We need the rear half of a small camera housing on the front of a delivery robot, ten a year.

The front half is a shell, 186 x 96 mm with 8 mm corners and 3 mm walls. Take the centre of its open rim as datum, x across, y up. Its front wall's inner face is 24 mm ahead of the rim. Two 3.4 mm screw holes go through that wall at x ±78, y 31.

The stereo camera, 100 x 24 x 10 mm, sits in the rim's plane at y -16, with M3 threads at x ±44. Its lead leaves to the rear at x 30 and ends in a 15.5 mm plug that has to pass through. Behind the housing the lead needs about 15 mm to turn aside.

The robot's deck bar, 20 mm high with 2 mm rounded edges, has its front face 18 mm behind the rim. It offers M4 threads at half its height, at x ±25, y -34. Expect rain, and knocks of 50 N at the top edge.

Posts, ribs and a deep foot on one plate would need a mould with long cores. For ten a year, printing in nylon powder gives the same shape without one, and PA12 takes a knock.

The plate is 3 mm thick and matches the shell's outline. A 3 mm high lip, set 0.4 mm inside the shell's walls, centres the shell. Two 8 mm posts reach its front wall and have 2.3 mm pilot holes for tapping screws.

A foot, 120 x 18 mm and 15 mm deep, bridges the gap to the deck bar and leaves the lead its room above. The M4 screws enter from inside through 9 mm counterbores, with 5 mm of nylon under their heads. A 50 N knock, 82 mm above them, tips the foot on the end of the bar's flat face, 8 mm from the screws. From the front it pulls each with 50 x (82 - 8) / 8 / 2 = 231 N, from behind with 50 x (82 + 8) / 8 / 2 = 281 N.

Two upright ribs, 14 mm high, stiffen the plate just outside the camera. A 17 mm square hole passes the plug, and the fitted camera covers it.

Dry joints at the shell's rim and the camera would let rain in, and a closed lower edge would keep it there. At assembly, a bead of neutral silicone therefore goes round the rim, except at the drains, and more of it under the screw heads. With the camera screwed on, silicone also fills the plug's hole round the lead, whose root would otherwise stand in the wet. What still gets in drains through two notches in plate and lip, 4 mm wide, at x ±75. They run from the lower edge up to y -42, which leaves them open for 3 mm above the shell's floor. To open the housing or change the camera, the silicone is cut and then laid anew.

CAD program (CadQuery, mm):

```python
"""Face back. z = 0 is the plate's rear face and z points forward; the shell's rim, the brief's datum, lies at z = 3."""

import cadquery as cq

SHEET = 2  # thickness of the lip
SMALL = 20
LEAD_IN = 0.5
DECK_Z = 440
FACE = (186, 96, 30)
FACE_Z = 484
FACE_OFF = 15
FACE_R = 8
EYE_DROP = 16
FACE_SCREW_PITCH = 156
FACE_SCREW_RISE = 31
FACE_WALL = 3
FACE_POST_D = 8
FACE_MOUNTS = 50
CAMERA_SCREWS = 88
CAMERA_LEAD_X = 30
PLUG_WAY = (17, 17)  # passes an M12 plug and is shut by the camera
DRAIN_X, DRAIN = 75, (4, 6)  # width, and height from the lower edge
BAR_Z = DECK_Z + SMALL / 2
CLEAR = {3: 3.4, 4: 4.5, 5: 5.5, 6: 6.6, 8: 9}
TAPPING_PILOT = 2.3
SIDES = (1, -1)


def make_flat(width, length, t, corner):
    """A plain plate or block that lies on z = 0."""
    return cq.Workplane("XY").box(width, length, t, centered=(True, True, False)).edges("|Z").fillet(corner)


FACE_HOLES = [(s * FACE_SCREW_PITCH / 2, FACE_SCREW_RISE) for s in SIDES]
FACE_FEET = [(s * FACE_MOUNTS / 2, BAR_Z - FACE_Z) for s in SIDES]
FACE_FOOT_T, FACE_FOOT, FACE_RIB_X, FACE_RIB_H, PRINT_PLAY = 5, (120, 18), 56, 14, 0.4
CAMERA_HOLES = [(s * CAMERA_SCREWS / 2, -EYE_DROP) for s in SIDES]

width, height, depth = FACE
plate = (
    make_flat(width, height, FACE_WALL, FACE_R)
    .faces(">Z")
    .workplane(origin=(0, 0, 0))
    .pushPoints(CAMERA_HOLES)
    .hole(CLEAR[3])
)

# the lip that centres the shell
outer, inner = [
    make_flat(width - 2 * inset, height - 2 * inset, FACE_WALL, FACE_R - inset)
    for inset in (FACE_WALL + PRINT_PLAY, FACE_WALL + PRINT_PLAY + SHEET)
]
lip = outer.cut(inner).faces(">Z").edges().chamfer(LEAD_IN).translate((0, 0, FACE_WALL))

posts = cq.Workplane("XY").pushPoints(FACE_HOLES).circle(FACE_POST_D / 2).extrude(depth - FACE_WALL)
pilots = (
    cq.Workplane("XY", origin=(0, 0, depth - FACE_WALL))
    .pushPoints(FACE_HOLES)
    .circle(TAPPING_PILOT / 2)
    .extrude(-10)
)
ribs = (
    cq.Workplane("XY", origin=(0, 0, FACE_WALL))
    .pushPoints([(s * FACE_RIB_X, 0) for s in SIDES])
    .rect(FACE_WALL, height - 3 * FACE_WALL)
    .extrude(FACE_RIB_H)
)
foot = make_flat(*FACE_FOOT, FACE_OFF, FACE_WALL).translate((0, BAR_Z - FACE_Z, -FACE_OFF))

back = plate.union(lip).union(posts).cut(pilots).union(ribs).union(foot)
back = (
    back.copyWorkplane(cq.Workplane("XY", origin=(0, 0, FACE_WALL)))
    .pushPoints(FACE_FEET)
    .cboreHole(CLEAR[4], 2 * CLEAR[4], FACE_OFF + FACE_WALL - FACE_FOOT_T)
)

plug_way = make_flat(*PLUG_WAY, FACE_WALL, 1).translate((CAMERA_LEAD_X, -EYE_DROP, 0))
drains = (  # drains through plate and lip, kept free of silicone
    cq.Workplane("XY")
    .pushPoints([(s * DRAIN_X, -height / 2) for s in SIDES])
    .rect(DRAIN[0], 2 * DRAIN[1])
    .extrude(2 * FACE_WALL)
)

result = back.cut(plug_way).cut(drains)
```
